Under each arm of a toy quadcopter a 3 mm LED shows the pilot which way the craft faces, and it needs a clear cover that spreads its light down and to the sides. The cover is glued into an oval recess, 15.5 x 6.1 mm, against a flat seat; the LED's round tip stands 1.7 mm below that seat at its centre, and the seat has a 1.8 mm hole 7.2 mm to each side along the oval. Nothing may hang more than 5 mm below the seat, and 200,000 are needed a year.

Clear polystyrene moulds to a bright, transparent surface, and the cover carries no load beyond a knock.

The outline is an oval of 15.4 x 6 mm, which leaves 0.1 mm in the recess. From the rim it goes straight for 1.4 mm, which gives the glue a side to hold, and then rounds into a dome 3.5 mm deep. The dome is seen from the side as well as from below.

The wall is about 0.8 mm over most of the cover, and 0.85 mm at the bottom, so the inside is 2.65 mm deep and clears the LED's tip by about 1 mm. Near each end of the oval, where the dome rounds over, the wall thins to 0.66 mm, which polystyrene still fills over so short a way.

A gate mark on the dome would show. The gate is on the rim instead, at one end of the oval. Its stub would hold the rim off the seat, but there it drops into one of the two 1.8 mm holes. With a hole at each end, the cover can be fitted either way round.

CAD program (CadQuery, mm):

```python
"""Lamp lens."""

import cadquery as cq

LENS_L = 15.4
LENS_W = 6
LENS_DEPTH = 3.5
LENS_WALL = 0.85


def lamp_dome(less):
    """The lamp lens's outside, or with less its inside; the rim lies on z = 0."""
    r, depth, band = LENS_W / 2 - less, LENS_DEPTH - less, 1.4
    dome = (
        cq.Workplane("XZ")
        .moveTo(0, -depth)
        .ellipseArc(r, depth - band, 270, 360)
        .lineTo(r, 0)
        .lineTo(0, 0)
        .close()
        .revolve(360, (0, 0), (0, 1))
    )
    stretch = cq.Matrix(
        [
            [(LENS_L / 2 - less) / r, 0, 0, 0],
            [0, 1, 0, 0],
            [0, 0, 1, 0],
        ]
    )
    return cq.Workplane(obj=dome.val().transformGeometry(stretch))


result = lamp_dome(0).cut(lamp_dome(LENS_WALL))
```
